Design the mount for the belt motor of a laser scanner's fast axis; 250 a year are needed. Measured from the motor's shaft and the top of the bridge below it, the motor's face lies 38 mm up with its shaft pointing down (42.3 mm square, M3 threads on a 31 mm square, 22 mm pilot), the 16 mm pulley carries the belt at 26 mm, and the bridge has four M4 threads, 24 mm apart along the belt and 74 mm across it. The endless belt is tensioned by moving the motor 2 mm either way and pulls with up to 0.26 N m/6.4 mm = 41 N in a jam; a rubber stop stands 28 mm from the shaft along the belt, and an 11 mm light beam runs parallel to the belt, 38.7 mm to one side and 30 mm up, and must stay clear.

The motor must stand over its own pulley, slide to tension the belt and leave a light beam free. A hat of 2 mm steel does all three. It is laser-cut, bent four times and zinc plated.

The hat is open at both ends, so the belt runs straight out between the legs. The legs stand edgewise to the belt's 41 N, the direction in which sheet is stiff. Their outer faces lie 27 mm from the shaft, which leaves 6 mm to the edge of the beam. Only one flat foot passes beneath it.

Slots in the feet give the 2 mm of movement each way. Their screws sit 37 mm from the shaft, well outside the 42.3 mm motor, so the belt can be tensioned from above with the motor in place. A 22.5 mm hole clears the motor's pilot, and four 3.4 mm holes take its screws.

The model, in CadQuery:

```python
"""Motor bracket. A hat over the pulley. Its slots tension the belt."""

import cadquery as cq

CLEAR = {2: 2.4, 3: 3.4, 4: 4.5, 5: 5.5, 8: 9}  # clearance holes of metric screws

GAP = 0.5
NEMA17_HOLES = 31
NEMA17_PILOT = 22
HAT_T, HAT_L, HAT_HALF, HAT_H, HAT_FOOT, HAT_SLOT, HAT_SCREWS = 2, 44, 27, 36, 45, 4, (2 * 12, 2 * 37)

top = HAT_H + HAT_T
inside = HAT_HALF - HAT_T
r_in, r_out = HAT_T, 2 * HAT_T  # the bends' radii

# Half of the bent sheet's section, mirrored
hat = (
    cq.Workplane("YZ")
    .moveTo(0, HAT_H)
    .lineTo(inside - r_in, HAT_H)
    .tangentArcPoint((inside, HAT_H - r_in), relative=False)
    .lineTo(inside, r_out)
    .tangentArcPoint((inside + r_out, 0), relative=False)
    .lineTo(HAT_FOOT, 0)
    .lineTo(HAT_FOOT, HAT_T)
    .lineTo(HAT_HALF + r_in, HAT_T)
    .tangentArcPoint((HAT_HALF, HAT_T + r_in), relative=False)
    .lineTo(HAT_HALF, top - r_out)
    .tangentArcPoint((HAT_HALF - r_out, top), relative=False)
    .lineTo(0, top)
    .mirrorY()
    .extrude(HAT_L / 2, both=True)
)

# Slots in the feet
slots = (
    cq.Workplane("XY")
    .rarray(*HAT_SCREWS, 2, 2)
    .slot2D(HAT_SLOT + CLEAR[4], CLEAR[4])
    .extrude(HAT_T)
)
hat = hat.cut(slots)

# The motor's pilot and screws
motor = (
    cq.Workplane("XY", origin=(0, 0, HAT_H))
    .circle((NEMA17_PILOT + GAP) / 2)
    .rarray(NEMA17_HOLES, NEMA17_HOLES, 2, 2)
    .circle(CLEAR[3] / 2)
    .extrude(HAT_T)
)
hat = hat.cut(motor)

result = hat
```
